In a servo motor the front bearing's outer ring must stay put in an aluminium bracket that loosens its grip when hot. This part holds it from inside.

- Bearing: 6206, 62 mm outside. Its outer ring's face reaches in to 51.8 mm diameter; shields and inner ring lie inside that and must not be touched.
- The ring stands 0.17 mm proud of the bracket's boss, which is 70 mm across. Bearings may be up to 0.12 mm narrower.
- The bracket has three M4 threads, 10.5 mm deep, on a 71 mm circle, the first straight up.
- The shaft pushes with up to 343 N. Hold the ring with at least 1 kN, even on the narrowest bearing.
- A spinning ring, 78 mm across, starts 5.1 mm behind the bearing's face, and the winding's resin leaves a bore of 84 mm.
- Quantity: 20,000 yearly.

A flat ring does this job, so it is pierced and blanked from S355 strip, countersunk, tumbled and zinc plated. The bore of 53 mm keeps it on the outer ring's face and clear of the shields.

It works as a stiff spring. The screws pull it down over the 0.17 mm step, which should give about 3.5 kN, to be tested. With the narrowest bearing 0.05 mm of step is left, and 3.5 × 0.05 / 0.17 is still 1 kN, three times the shaft's push.

The 3.42 mm thickness gives that stiffness and leaves 1.7 mm to the spinning ring. Nothing may stand up into that gap, so the three holes are countersunk to 9 mm and the heads lie flush. The screw circle is wider than the 70 mm ring, so each hole has a round ear of 11.5 mm, blended in with 4 mm radii. The ears reach 82.5 mm across, inside the resin's 84.

The part in build123d (millimetres):

```python
"""Bearing retainer. Clamps the front bearing's outer ring"""

import math
from build123d import *

CLEARANCE = {2: 2.2, 2.5: 2.9, 3: 3.4, 4: 4.5, 6: 6.4}
FRONT_BOSS_D = 70
RETAINER_CIRCLE = 71
RETAINER_ANGLE = 90
RETAINER_SCREW = 4
RETAINER_T, RETAINER_BORE, RETAINER_EAR_D, RETAINER_SINK_D = 3.42, 53, 11.5, 9  # for ISO 10642 heads


def polar(radius, angle):
    return radius * math.cos(math.radians(angle)), radius * math.sin(math.radians(angle))


def circle_of(diameter, count, first):
    return [polar(diameter / 2, first + 360 * k / count) for k in range(count)]


RETAINER_HOLES = circle_of(RETAINER_CIRCLE, 3, RETAINER_ANGLE)


def retainer_outline():
    with BuildSketch() as sketch:
        Circle(FRONT_BOSS_D / 2)
        with Locations(*RETAINER_HOLES):
            Circle(RETAINER_EAR_D / 2)
        fillet([v for v in sketch.vertices() if abs(math.hypot(v.X, v.Y) - FRONT_BOSS_D / 2) < 0.01 and abs(v.Y) > 0.01], 4)
    return sketch.sketch


with BuildPart() as retainer:
    extrude(retainer_outline(), amount=RETAINER_T)
    Hole(RETAINER_BORE / 2)
    with Locations(*[(x, y, RETAINER_T) for x, y in RETAINER_HOLES]):
        CounterSinkHole(CLEARANCE[RETAINER_SCREW] / 2, RETAINER_SINK_D / 2, counter_sink_angle=90)

result = retainer.part
```
